- Connects the battery connector's positive terminal to the positive busbar post in a drone's sealed tail.
- Terminal: 11 mm face, M6 thread; take its centre as the datum.
- Post: 12 mm face, M6 thread, 27 mm straight below and in the same plane.
- The negative terminal is 40 mm to one side; the negative busbar's upper edge is 45 mm below the datum.
- Current: 230 A for minutes, 660 A for seconds, at up to 75.6 V.
- Little air moves in there, so it should add hardly any heat.
- One per aircraft, 400 a year.

Both faces lie in one plane, so a flat strip is enough: laser cut from 3 mm copper, with no bend to hold to tolerance. Tin keeps the bolted contacts from oxidising.

At 16 mm wide the section is 48 mm², and 230 A is 4.8 A/mm². Over 27 mm the resistance is about 10 micro-ohm, so it makes 230² x 0.00001 = 0.5 W, and some 4 W in the seconds at 660 A. Beside each 6.6 mm hole 28 mm² remain, but there the terminal and screw head lie against the strip.

The strip covers both contact faces and ends 8 mm beyond each hole's centre. That leaves 10 mm to the negative busbar. The corners are rounded to 5 mm.

The model, in CadQuery:

```python
"""Plus link. From the connector's terminal down to the post on the plus (1) or minus (-1) bar."""

import cadquery as cq

CLEAR = {3: 3.4, 4: 4.5, 5: 5.5, 6: 6.6, 8: 9}
ARM_Z = 570  # height of the arm tubes and of the frame's middle
BEAM_H = 66
DECK_Z = ARM_Z + BEAM_H / 2
BUSBAR_Z = 12
LINK_W = 16
LINK_T = 3
CONNECTOR_Z = DECK_Z + 6

pole = 1

pitch = CONNECTOR_Z - ARM_Z - pole * BUSBAR_Z
link = (
    cq.Workplane("XY")
    .center(0, -pitch / 2)
    .rect(LINK_W, pitch + LINK_W)
    .extrude(LINK_T)
    .edges("|Z")
    .fillet(5)
    .faces(">Z")
    .workplane(origin=(0, 0, 0))
    .pushPoints([(0, 0), (0, -pitch)])
    .hole(CLEAR[6])
)

result = link
```
